A folded sheet guard closes round a pinion behind a gear housing, and is pushed on from the rear. This part is the guard's bottom. Distances are from the housing's rear face and, sideways, from the pinion's axis; heights are from the guard's lower edge.

- Guard: its inner faces lie 80.6 mm to the left, 303.4 mm to the right and 118 mm to the rear, with 2 mm radii in the corners.
- Housing: its left side plate runs 33 mm rearward, in line with the guard's left inner face.
- Pinion: axis 58 mm to the rear. Its 35 mm shaft passes through this part; its 51 mm teeth begin 12 mm up.
- A fixed tongue on the housing, 38 mm wide and 38 mm long, points at the shaft.
- A motor lies 2 mm below the guard's edge.
- The guard must come off with the pinion in place.
- Keep fingers and spatter out.
- 300 a year.

The pinion decides the shape. Its 51 mm teeth cannot pass a hole that fits the 35 mm shaft closely, so a closed hole would mean pulling the pinion before the guard could come off. Instead a 40 mm slot runs in from the front edge and ends in a half circle round the shaft, 2.5 mm clear of it. The fixed tongue fills the slot in front of the shaft with 1 mm at each side, and no finger fits in there. But at 38 mm long its square end stops 20 mm short of the pinion's axis and leaves a corner open on each side of the shaft, wide enough for a 9 mm rod. The teeth begin only 12 mm up, and ISO 13857 asks for at least 20 mm behind an opening of 8 to 10 mm, so with that tongue the guard does not keep fingers out. The floor cannot close the corners itself, since the shaft passes there whenever the guard comes off. So the housing's designer is asked for a tongue 48 mm long, with its end hollowed to a 20 mm radius round the pinion's axis, and the guard is not made until the housing has it. That shrinks the corners to about 4 mm, where 10 mm to the teeth is enough, and the slot takes the longer tongue with the same 1 mm at each side.

The floor is a plain sheet of 2 mm DC01, 384 × 118 mm, laser cut and welded into the guard. It has no edges folded down: the motor is only 2 mm below.

Its rear corners have the guard's 2 mm radius, so it sits close in the bends. At the front left a strip 2 mm wide and 33.5 mm long is cut away. Without it the sheet would scrape along the housing's side plate whenever the guard is fitted.

The model, in CadQuery:

```python
"""Guard floor.

x and y are measured from the axis of the gear in the housing: the housing's rear face
lies at y = 117, and the pinion's axis at x = -121.4, y = 175. Left is -x, rear is +y.
z = 0 is the guard's lower edge.
"""

import math
import cadquery as cq

PLATE = 12
COVER_T = 2
MODULE = 3
PINION_SHIFT = 0.5
COLLAR_D = 35
WORM_BASE = 60
CRADLE_HALF = 214
CHEEK_REAR = 150
CRADLE_REAR = 117
CRADLE_IN = CRADLE_HALF - PLATE
GUARD_LEFT = -CRADLE_IN - COVER_T
GUARD_RIGHT = 184
GUARD_REAR = 237
GUARD_SLOT = COLLAR_D + 5
GUARD_PLAY = 0.5
GEAR_TEETH = 127
TURN_PINION_TEETH = 14
TURN_SEAT_SUNK = 2
TURN_PINION_Y = CRADLE_REAR - TURN_SEAT_SUNK + WORM_BASE
TURN_PINION_X = -math.sqrt((MODULE * ((GEAR_TEETH + TURN_PINION_TEETH) / 2 + PINION_SHIFT)) ** 2 - TURN_PINION_Y ** 2)


left, right, rear = GUARD_LEFT + COVER_T, GUARD_RIGHT - COVER_T, GUARD_REAR - COVER_T

floor = (
    cq.Workplane("XY", origin=(left, CRADLE_REAR, 0))
    .box(right - left, rear - CRADLE_REAR, COVER_T, centered=False)
    .edges("|Z").edges(">Y").fillet(COVER_T)
)

# clears the housing's left side plate
cheek = (
    cq.Workplane("XY", origin=(left, CRADLE_REAR, 0))
    .box(COVER_T, CHEEK_REAR + GUARD_PLAY - CRADLE_REAR, COVER_T, centered=False)
)

slot = (
    cq.Workplane("XY", origin=(TURN_PINION_X, CRADLE_REAR, 0))
    .slot2D(2 * (TURN_PINION_Y - CRADLE_REAR) + GUARD_SLOT, GUARD_SLOT, 90)
    .extrude(COVER_T)
)

result = floor.cut(cheek).cut(slot)
```
